Along each side of a sheet folder's table runs a bent 2 mm cover that needs a bearer beneath it, 120 a year, resting on the frame's deck in front and on the table leg's top at the rear, both 40 mm below the bed, while the cover's underside lies 5 mm below the bed. On one line, 31 mm inside the cover's outer side, the deck has an M8 thread 230 mm behind the bend line, and the cover has M6 studs standing 13 mm down at 520, 1,120 and 1,720 mm behind it. The deck's free top reaches from 180 to 280 mm behind the bend line and the leg's top from 1,828 to 1,878; the cover leaves 91 mm of width, and its own weight is the only steady load, as the sheet slides 3 mm above it.

Between deck and cover there are 40 − 5 = 35 mm, so a 35 × 35 × 2.5 mm square tube fills the height without packing. S235 tube is cheap, welds to the leg and is stiff enough for a sheet-metal cover. Sawn to 1,686 mm, it lies on both supports.

At the front one M8 screw holds it to the deck. The screw drops through a 15 mm hole in the top wall and bears on the tube's floor around a 9 mm hole. Its head is then out of the cover's way, and it doesn't squeeze the two walls together.

The cover's studs pass 7 mm holes in the top wall, with their nuts inside the tube. Below each one an 18 mm hole in the floor lets the nut and a socket in from underneath, so no screw shows on top of the cover.

CAD program (CadQuery, mm):

```python
"""Edge tube, about its own middle, 1025 behind the bend line and 22.5 below the bed; y runs forward, z up.

SLAT_SCREW_Y, EDGE_Y and COVER_STUD_Y count from the bend line.
"""

import cadquery as cq


def spaced(count, pitch, middle=0):
    return [middle + (k - (count - 1) / 2) * pitch for k in range(count)]


def mid(span):
    return (span[0] + span[1]) / 2


def wide(span):
    return span[1] - span[0]


CLEAR = {3: 3.4, 4: 4.5, 5: 5.5, 6: 6.6, 8: 9, 10: 11, 12: 13.5, 16: 17.5, 20: 22}  # ISO 273 medium
SINK = {6: (11, 6.5), 8: (15, 8.5), 10: (18, 10.5), 12: (20, 13), 20: (33, 21)}  # counterbores for ISO 4762: diameter, depth
SLAT_SCREW_Y = (-1845, -230)
EDGE = (35, 35, 2.5)
EDGE_Y = (-1868, -182)
COVER_STUD_Y = spaced(3, 600, -1120)


def drill(ys, z, d, depth):
    """Cylinders that start at height z and run up, or down if the depth is negative."""
    return (
        cq.Workplane("XY", origin=(0, 0, z))
        .pushPoints([(0, y) for y in ys])
        .circle(d / 2)
        .extrude(depth)
    )


def hollow(width, height, wall, length):
    """Cold-formed tube along y, EN 10219."""
    bore = (
        cq.Workplane("XY")
        .box(width - 2 * wall, length, height - 2 * wall)
        .edges("|Y")
        .fillet(wall)
    )
    return cq.Workplane("XY").box(width, length, height).edges("|Y").fillet(2 * wall).cut(bore)


def sunk_screw_holes(ys, section):
    """A screw bears on the tube's floor, and goes in through its top."""
    floor = drill(ys, -section[1] / 2, CLEAR[8], 2 * section[2])
    top = drill(ys, section[1] / 2, SINK[8][0], -2 * section[2])
    return floor.add(top).combine()


stud_ys = [y - mid(EDGE_Y) for y in COVER_STUD_Y]

tube = (
    hollow(*EDGE, wide(EDGE_Y))
    .cut(sunk_screw_holes([SLAT_SCREW_Y[1] - mid(EDGE_Y)], EDGE))
    .cut(drill(stud_ys, -EDGE[1] / 2, 7, EDGE[1]))
    .cut(drill(stud_ys, -EDGE[1] / 2, 18, 2 * EDGE[2]))  # for a socket
)

result = tube
```
